In a polishing head a ball screw moves a slide. Its driven end is held in a thrust bearing on a load cell. The free end needs steadying sideways only: any push along the axis here would falsify the force reading.

Distances are from the frame's mounting face; heights from the top of the end bearing.
- Bearing 608 (8 × 22 × 7), already on the screw: axis at 40 mm, height 0 to −7. The support slides over it from below.
- Frame: two M4 threads, 7 mm usable, 16 mm to each side of the axis, at height −5.5. They can be reached only from the front.
- Rubber buffer with M4 stud, 6 mm long: 19 mm from the frame, seated at height 0. It stops the slide, with up to 540 N downward.
- Room: 63 mm wide, 67 mm out from the frame, down to −12.

The box is closed against dust. 100 a year.

The part is a small block on a flat face, so I mill it from 6061 plate and bore it: 56 mm long, 44 wide and 11 high.

The bearing's bore is Ø22.02, which lets the outer ring slide, and 7.5 mm deep, which leaves 0.5 mm under it. So the screw can grow or shift without pushing on the load cell. A 0.5 mm chamfer leads the ring in. Below, an Ø18 hole goes through.

The buffer screws into an M4 thread. At 540 N it tips the block with 540 × 19 = 10 N·m about its lower edge, 5.5 mm below the screws. That is some 930 N in each, well under the preload of an M4.

Those screws are M4 × 30, with heads sunk 33 mm from the front, so that 23 mm are clamped and 7 enter the frame. Their head holes pass the bearing with only 1 mm of metal between. I accept that, since the bearing carries little.

The model, in build123d:

```python
"""Screw support. The frame's mounting face is at x = 61, with x running out from it; the top of the end bearing is at z = -141, and the screw's axis at x = 101, y = 0."""

import math
from build123d import *

class Sizes:
    """A named set of sizes. The bore is given by its diameter."""

    def __init__(self, **sizes):
        self.__dict__.update(sizes)


BEARING_WIDTH = 7
CLEAR = {2.5: 2.9, 3: 3.4, 4: 4.5, 5: 5.5, 6: 6.6, 8: 9, 12: 13.5}
HEADS = {2.5: 4.5, 3: 5.5, 4: 7, 5: 8.5, 6: 10, 8: 13, 12: 18}
BOX = Sizes(front=150, half=40, end=153, slant=105, slant_angle=22.5, edge=61, notch=115, wall_top=72, back=5, step=38, sheet=1.5, chamfer=128, flap=33, top_plate=4)
SCREW_X = 101
SUPPORT = Sizes(top=-141, height=11, half=22, front=117, screws=16, buffer=80, bore=22.02, lead_in=0.5)


def at(origin, z=(0, 0, 1), x=None):
    """A frame at origin with the given z and x axes."""
    return Location(Plane(origin, x or ((0, 1, 0) if abs(z[0]) > 0.9 else (1, 0, 0)), z))


def broken(points, edge=0.4):
    """A half section (radius, height) with its square outside corners chamfered; a third number is that corner's own chamfer."""
    area = sum(a[0] * b[1] - b[0] * a[1] for a, b in zip(points, points[1:] + points[:1]))
    out = []
    for before, here, after in zip(points[-1:] + points[:-1], points, points[1:] + points[:1]):
        p = Vector(here[:2])
        u, v = Vector(before[:2]) - p, Vector(after[:2]) - p
        size = here[2] if len(here) > 2 else min(edge, round(0.35 * min(u.length, v.length), 1))
        if size and p.X > 0 and abs(u.normalized().dot(v.normalized())) < 0.3 and v.cross(u).Z * area > 0:
            out += [tuple(p + w.normalized() * size)[:2] for w in (u, v)]
        else:
            out.append(here[:2])
    return out


def section(points, edge=0.4):
    """The sketch that a turned piece is revolved from."""
    return Face(Wire.make_polygon([(r, 0, z) for r, z in broken(points, edge)]))


def spun(points, place=Location(), edge=0):
    return Solid.revolve(section(points, edge), 360, Axis.Z).moved(place)


def rod(radius, low, high, place=Location()):
    return Solid.make_cylinder(radius, high - low).moved(place * Pos(0, 0, low))


def block(xs, ys, zs):
    return Solid.make_box(xs[1] - xs[0], ys[1] - ys[0], zs[1] - zs[0]).moved(Pos(xs[0], ys[0], zs[0]))


def through(d, depth):
    return rod(d / 2, -depth, 0)


def counterbored(d, sunk, depth):
    head = math.ceil(HEADS[d] + 0.5) / 2
    return spun([(0, 0), (head, 0), (head, -sunk), (CLEAR[d] / 2, -sunk), (CLEAR[d] / 2, -depth), (0, -depth)])


def cut(tool, places=(Location(),), frame=Location()):
    add([tool.moved(frame * p) for p in places], mode=Mode.SUBTRACT)


def from_front(x, points):
    return [at((x, y, z), (1, 0, 0)) for y, z in points]


def support_screws():
    return [(side * SUPPORT.screws, SUPPORT.top - SUPPORT.height / 2) for side in (1, -1)]


s = SUPPORT
with BuildPart() as part:
    add(block((BOX.edge, s.front), (-s.half, s.half), (s.top - s.height, s.top)))
    cut(through(s.bore, BEARING_WIDTH + 0.5) + through(18, s.height), [Pos(SCREW_X, 0, s.top)])  # the bearing floats, so that the load cell takes all the thrust
    chamfer(part.edges().filter_by(GeomType.CIRCLE).sort_by(Axis.Z)[-1], s.lead_in)
    cut(through(4, s.height), [Pos(s.buffer, 0, s.top)])
    cut(counterbored(4, s.front - BOX.edge - 23, s.front - BOX.edge), from_front(s.front, support_screws()))

result = part.part
```
